Tape leaves the reel and first meets a free roller on the pivot axis of a swinging arm. Design that roller.

All positions run along the pivot axis from the arm's front face, z = 0. The arm's boss ends at z = 2, and a 30 mm hub stands out to z = 11.5; both swing about 11 degrees while the roller turns independently. One 12 x 24 x 6 bearing sits on the fixed stud from z = 12.5 to 18.5. A retaining cap, 25 mm across, begins at z = 21, with a 15 mm neck behind it.

The tape is 15 mm wide, between z = 5 and 20, with its liner side on the roller. Pull is at most 47 N in each run. Nothing else comes within 25 mm of the axis. We build 100 a year.

The awkward point is the hub, which occupies the middle of the tape's path. I make the roller a cup that reaches back over it, turned from 6061-T6 and anodised.

A 31 mm hollow clears the 30 mm hub by 0.5 mm all round and at its end. With an outside of 38 mm, that leaves a 3.5 mm wall. A larger roller would also wind on more tape each time the arm swings.

The length is 18 mm, from z = 2.5 to 20.5, so it carries the tape's full width and stays 0.5 mm off both boss and cap. The bearing enters from behind into a 23.99 mm seat and stops against a 2 mm front lip with a 21 mm hole.

The tape's middle lies 3 mm behind the bearing's. Two runs at 47 N tilt it with only 0.28 N m. Outside and seat are cut in one chucking, so the roller runs true.

The model, in CadQuery:

```python
"""Ring roller. Hollow from behind, for the arm's hub. Here z = 0 is the roller's back end, 2.5 mm in front of the arm's front face."""

import cadquery as cq

BIG_BEARING = (12, 24, 6)
SHIM = (12, 18, 1)
LEAD_IN = 0.5
BIG_SEAT = BIG_BEARING[1] - 0.01
HUB_LIP_D = 21
ARM_T = 12
RING_D = 38
RING_L = 18
RING_Z = 2.5
PIVOT_D = 30
PIVOT_FLANGE_T = 3
PIVOT_SPAN = 20.5
PIVOT_BACK = -ARM_T - PIVOT_FLANGE_T
PIVOT_FRONT = PIVOT_BACK + PIVOT_SPAN + BIG_BEARING[2]
RING_ROOM = 0.5
RING_BEARING_Z = PIVOT_FRONT + SHIM[2]


def bore(d, depth):
    """A cutter for a bore from the back end."""
    return cq.Workplane("XY").circle(d / 2).extrude(depth)


hollow, floor = PIVOT_D + 2 * RING_ROOM, PIVOT_FRONT + RING_ROOM - RING_Z
roller = (
    cq.Workplane("XY")
    .circle(RING_D / 2)
    .circle(HUB_LIP_D / 2)
    .extrude(RING_L)
    .cut(bore(BIG_SEAT, RING_BEARING_Z + BIG_BEARING[2] - RING_Z))
    .cut(bore(hollow, floor))
)
roller = roller.faces("<Z").edges().chamfer(LEAD_IN)
roller = roller.faces(">Z").edges(cq.selectors.RadiusNthSelector(-1)).chamfer(LEAD_IN)
# the bearing seat's mouth, in the hollow's floor
roller = (
    roller.faces("|Z")
    .faces("<Z[-2]")
    .edges(cq.selectors.RadiusNthSelector(0))
    .chamfer(LEAD_IN)
)

result = roller
```
